The robot's last turning piece is yours: customers bolt their grippers to it and take them off again for years. Measure from the tool face backward.

Tools need four M4 threads at 45° on a 31.5 mm circle, a 5 mm pin hole at 180° on the same circle, a 12 mm recess 2.5 mm deep and an M4 thread in the centre. Behind, the reducer's Ø40 output face lies at 9 mm. It has six M3 threads on a 24 mm circle, at ±18°, ±72° and ±108°. The reducer's fixed Ø62 body must be shielded as far as the wrist housing, whose front stands at 41 mm.

The load is 8 kg, a 240 N push at the face and 23 N m of peak torque. We also need a visible zero mark, to line up with the single mark on the wrist housing at −40°. We build 600 a year.

Tools come and go on these threads, so I choose 303 stainless: it needs no coating that could wear off, and it turns well. The body is round throughout, so it is turned from both ends, then drilled, reamed and tapped.

A 1.5 mm deep pilot centres it on the reducer's Ø40 output. That leaves a 9 mm disc, enough for M4 threads 5 mm deep with their tap drill. The six M3 heads sink 3.5 mm and stay below the tool face. At the 2.3 kN that class 8.8 bears, their friction holds about 6 × 2.3 kN × 0.15 × 12 mm = 25 N m against 23, and a torque wrench's scatter of a quarter would bring that down to 19. So they must be of class 12.9 and tightened to 2 N m: at about 3.5 kN each they hold 38 N m, and 28 at the worst.

The skirt is a cup of 66 mm outside and 63 mm inside. It clears the reducer's body by 0.5 mm all round and ends 1 mm short of the housing. One shallow drilled dot in the rim, at −40°, marks the zero. It is the only one: with a second like it at −90°, the flange could be set to the housing's mark 50° out.

CAD program (build123d, mm):

```python
"""Tool flange."""

import math
from collections import namedtuple
from build123d import *

WRIST = 80
LEAD = 0.5  # lead-in chamfer
PITCH = {3: 0.5, 4: 0.7, 5: 0.8, 6: 1, 8: 1.25, 12: 1}
CLEAR = {3: 3.4, 4: 4.5, 5: 5.5, 6: 6.6, 8: 9, 12: 13.5}
Holes = namedtuple("Holes", "name face spots kind d depth cored", defaults=(0,))
CENTRE = [(0, 0)]


def ring(pcd, angles, start=0):
    """Spots on a bolt circle: a number of them evenly spaced, or at the angles given."""
    angles = [start + k * 360 / angles for k in range(angles)] if isinstance(angles, int) else angles
    return [(pcd / 2 * math.cos(math.radians(a)), pcd / 2 * math.sin(math.radians(a))) for a in angles]


def level(z, way=1, x=0):
    """A face that looks up or down."""
    return Plane((x, 0, z), (1, 0, 0), (0, 0, way))


Reducer = namedtuple("Reducer", "od top seat body length spots screw out out_spots out_screw recess shaft bore head head_pcd head_screw", defaults=(0,) * 4)
J6_UNIT = Reducer(62, 7, 32, 46, 35, ring(55, (-35, 0, 35, 145, 180, 215)), 3, 40, ring(24, (-108, -72, -18, 18, 72, 108)), 3, 0, 10)
WRIST_FRONT = 39
NOSE_D, NOSE_LONG, NOSE_BORE, NOSE_FLOOR = 66, 40, 63, 10.5
MARK_ANGLE = -40  # in line with the single mark on the wrist housing
J6_FACE = WRIST_FRONT + J6_UNIT.seat
TOOL_HOLES = [
    Holes("tool threads", level(0), ring(31.5, 4, 45), "tap", 4, 5),
    Holes("tool pin", level(0), ring(31.5, [180]), "ream", 5, 4.5),
    Holes("centre thread", level(-2.5), CENTRE, "tap", 4, 8),
    Holes("screw holes", level(0), J6_UNIT.out_spots, "drill", CLEAR[3], 11),
    Holes("screw heads", level(0), J6_UNIT.out_spots, "spot", 6, 3.5),
]
TOOL_RECESS = (12, 2.5)
RIM_HOLES = [Holes("zero mark", Plane((x, y, -5.5), z_dir=(x, y, 0)), CENTRE, "drill", 3.5, 3) for x, y in ring(NOSE_D, [MARK_ANGLE])]


def turned(profile):
    """A profile of (radius, height) turned about z."""
    with BuildPart() as part:
        with BuildSketch(Plane.XZ):
            Polygon(*profile, align=None)
        revolve(axis=Axis.Z)
    return part.part


def hole_profile(holes):
    """Half the section of one hole: a thread has its tap drill below it, a seat its lead-in."""
    r, low = holes.d / 2, -holes.depth
    if holes.kind == "tap":
        core, deeper = r - PITCH[holes.d] / 2, low - 2.5 * PITCH[holes.d]
        return [(0, deeper), (core, deeper), (core, low), (r, low), (r, 0), (0, 0)]
    if holes.kind == "ream":
        return [(0, low - 1), (r - 0.1, low - 1), (r - 0.1, low), (r, low), (r, 0), (0, 0)]
    return [(0, low), (r, low), *([(r, -LEAD), (r + LEAD, 0)] if holes.kind == "bore" else [(r, 0)]), (0, 0)]


def cutters(holes):
    """The metal that one row of a hole table takes away."""
    cutter = turned(hole_profile(holes))
    return [cutter.moved(holes.face.location * Pos(*spot)) for spot in holes.spots]


def tool_flange_lines():
    """From the tool face: the outside, the cup over the reducer with its pilot, and the tool's recess."""
    r, cup, pilot, (recess, deep) = NOSE_D / 2, NOSE_BORE / 2, J6_UNIT.out / 2, TOOL_RECESS
    inside = [(cup + 0.3, -NOSE_LONG), (cup, 0.3 - NOSE_LONG), (cup, -NOSE_FLOOR), (pilot + LEAD, -NOSE_FLOOR), (pilot, LEAD - NOSE_FLOOR), (pilot, J6_FACE - WRIST), (0, J6_FACE - WRIST)]
    return [(r - 0.3, -NOSE_LONG), (r, 0.3 - NOSE_LONG), (r, -1.5)], [(r - 1.5, 0), (r, -1.5)], inside + [(0, -deep), (recess / 2, -deep), (recess / 2, -LEAD), (recess / 2 + LEAD, 0)]


lines = tool_flange_lines()
table = TOOL_HOLES + RIM_HOLES

first, second, bore = lines
with BuildPart() as part:
    add(turned(first + second[-2::-1] + bore[::-1]))
    for holes in table:
        add(cutters(holes), mode=Mode.SUBTRACT)

result = part.part
```
